Each propeller of a spraying drone has two hinged blades between a lower hub and this upper part, which holds the top ends of the pivot bolts.

- It lies on the hub's round centre block, 39 mm across, and is held by four M4 screws on a 30 mm circle, at 45 degrees to the line through the pivot bolts.
- Pivot bolts: 8 mm shoulders, 40 mm either side of the axis. They must fit without play.
- The shoulders end 4 mm above the block's face, where a washer and lock nut go on.
- Load: each blade pulls outward with 4.2 kN at full speed, 2.0 kN of it up here.
- Rain, dust and crop chemicals.
- 1,200 a year. Weight on the rotor should be low.

The pulls of the two blades oppose each other, so the part is simply a flat tie between two bolts. I make it from 4 mm 6061-T6 plate, which ends level with the bolts' shoulders.

The outline is a 26 mm wide bar with round ends, 104 mm long, widened to 41 mm over the block for the screws. The narrowest metal is beside a pivot hole: (26 - 8) x 4 = 72 mm². At 2.0 kN it sees 28 MPa. The hole's wall bears 63 MPa. There is a 16 mm hole in the middle.

A laser cuts the outline and the screw holes. It does not cut round enough for the shoulders, so the pivot holes are drilled and reamed afterwards in a jig that fixes their spacing. Tumbling takes off the burrs, and anodising protects the plate.

CAD program (CadQuery, mm):

```python
"""Hub plate, drawn in its place on the rotor's axis: z = 117 is the face of the hub's block, on which it lies."""

import math
import cadquery as cq

SIDES = (1, -1)


def ring_of(radius, count, start=0):
    turns = [math.radians(start + 360 * k / count) for k in range(count)]
    return [(radius * math.cos(t), radius * math.sin(t)) for t in turns]


BLADE_AT = 40
BLADE_T = 9.3
BLADE_PIN = 8
HUB_FLOOR, HUB_BLOCK_D, HUB_L, HUB_W, HUB_SCREW_R, HUB_PLATE_T, WASHER_T, WAVE_GAP = 105, 39, 104, 26, 15, 4, 1, 0.7
HUB_TOP = HUB_FLOOR + BLADE_T + 2 * WASHER_T + WAVE_GAP


def level(z):
    return cq.Workplane("XY", origin=(0, 0, z))


HUB_SCREWS = ring_of(HUB_SCREW_R, 4, 45)
PLATE_FITS = [(s * BLADE_AT, 0) for s in SIDES]


def hub_plate_blank():
    return (
        level(HUB_TOP)
        .slot2D(HUB_L, HUB_W)
        .extrude(HUB_PLATE_T)
        .union(level(HUB_TOP).circle(HUB_BLOCK_D / 2 + 1).extrude(HUB_PLATE_T))
        .edges("|Z")
        .filter(lambda e: abs(e.Center().x) < HUB_BLOCK_D / 2 and abs(e.Center().y) > 1)
        .fillet(8)
    )


result = (
    hub_plate_blank()
    .faces(">Z")
    .workplane(origin=(0, 0, 0))
    .pushPoints(HUB_SCREWS)
    .hole(4.5)
    .pushPoints([(0, 0)])
    .hole(16)
    .pushPoints(PLATE_FITS)
    .hole(BLADE_PIN)
)
```
